Plastic air tube, 7.85 to 8.15 mm outside, is to be pushed into a fitting by hand and held there against 230 N; this part does the holding. It sits in a 13.5 mm bore against the flat end of a bush, 11 to 13 mm across, which is the datum. A plastic cup begins 0.45 mm ahead, open to 12.4 mm and narrowing to 9.2 mm over 2.7 mm. To free the tube, a tapered sleeve with an 8.6 mm nose moves forward through the bush by 0.9 mm, from 0.73 mm ahead of the datum, and must open the grip beyond the largest tube. The grip then has to spring back. When the tube is pulled, the sleeve gives way by 0.4 mm from its rest, then stops and backs the grip. Condensate is present; 50,000 a year.

The part must be springy, sharp and rustproof: 0.25 mm stainless spring strip, type 301, made in a progressive die.

Eight teeth, 1.4 mm wide, lean forward and inward at 45°, so the tube slips in but a pull makes them bite. Shared evenly, 230 N is 29 N a tooth, and the sleeve backs the teeth under it. The tips lie on a 7.7 mm circle, which touches even a 7.85 mm tube.

The flat rim is 13.3 mm outside and 11.9 mm inside. It rests on the bush and twists as the teeth spread to about 8.3 mm. The 0.2 mm left ahead of it allows this.

The bends have a 1 mm inside radius, four strip thicknesses, as hard strip cracks in tight bends. The corners between teeth and rim are rounded to 0.3 mm. The rim is highly stressed at full release, so first samples must be checked for permanent set.

The part in FreeCAD (millimetres):

```python
"""Grab ring. A flat rim from z = 0 back to z = 0.25, where it rests on the bush, with its teeth bent forward, toward -z."""

from math import cos, hypot, radians, sin
import FreeCAD as App
import Part
from FreeCAD import Vector

PLAY = 0.1
STRIP, RIM_BORE, GULLET_ROUND, PUNCH_ROUND = 0.25, 11.9, 0.3, 0.15
TEETH, TOOTH_ANGLE, TOOTH_BEND = 8, 45, 1
TOOTH_ROOT_D, TOOTH_W, TOOTH_TIP_D = 11.1, 1.4, 7.7  # each tip presses into the tube with 2 N
BUSH_SEAT_D = 13.5
GRAB_D = BUSH_SEAT_D - 2 * PLAY
KNEE_R = TOOTH_ROOT_D / 2 - (TOOTH_BEND + STRIP) * sin(radians(TOOTH_ANGLE))
KNEE_H = (TOOTH_BEND + STRIP) * (1 - cos(radians(TOOTH_ANGLE)))
TOOTH_L = (KNEE_R - TOOTH_TIP_D / 2) / cos(radians(TOOTH_ANGLE))

root = TOOTH_ROOT_D / 2
section = Part.Face(
    Part.makePolygon(
        [
            Vector(root, -TOOTH_W / 2, 0),
            Vector(root, -TOOTH_W / 2, STRIP),
            Vector(root, TOOTH_W / 2, STRIP),
            Vector(root, TOOTH_W / 2, 0),
            Vector(root, -TOOTH_W / 2, 0),
        ]
    )
)
bend = section.revolve(Vector(root, 0, -TOOTH_BEND), Vector(0, -1, 0), TOOTH_ANGLE)

blade = Part.makeBox(TOOTH_L, TOOTH_W, STRIP, Vector(0, -TOOTH_W / 2, 0))
tip_edges = [
    e
    for e in blade.Edges
    if e.CenterOfMass.x > TOOTH_L - 0.01 and abs(e.CenterOfMass.y) > 0.01
]
blade = blade.makeFillet(PUNCH_ROUND, tip_edges)
blade.Placement = App.Placement(
    Vector(KNEE_R, 0, STRIP - KNEE_H),
    App.Rotation(Vector(0, 1, 0), 180 - TOOTH_ANGLE),
)
tooth = bend.fuse(blade)

tab_l = (GRAB_D + RIM_BORE) / 4 - root  # ends halfway across the rim
tab = Part.makeBox(tab_l, TOOTH_W, STRIP, Vector(root, -TOOTH_W / 2, 0))
axis = Vector(0, 0, 1)
angles = [i * 360 / TEETH for i in range(TEETH)]

ring = Part.makeCylinder(GRAB_D / 2, STRIP).cut(Part.makeCylinder(RIM_BORE / 2, STRIP))
ring = ring.multiFuse([tab.rotated(Vector(), axis, a) for a in angles]).removeSplitter()
gullet_edges = [
    e
    for e in ring.Edges
    if abs(hypot(e.CenterOfMass.x, e.CenterOfMass.y) - RIM_BORE / 2) < 0.01
]
ring = ring.makeFillet(GULLET_ROUND, gullet_edges)
ring = ring.multiFuse([tooth.rotated(Vector(), axis, a) for a in angles]).removeSplitter()

result = ring
Part.show(result)
```
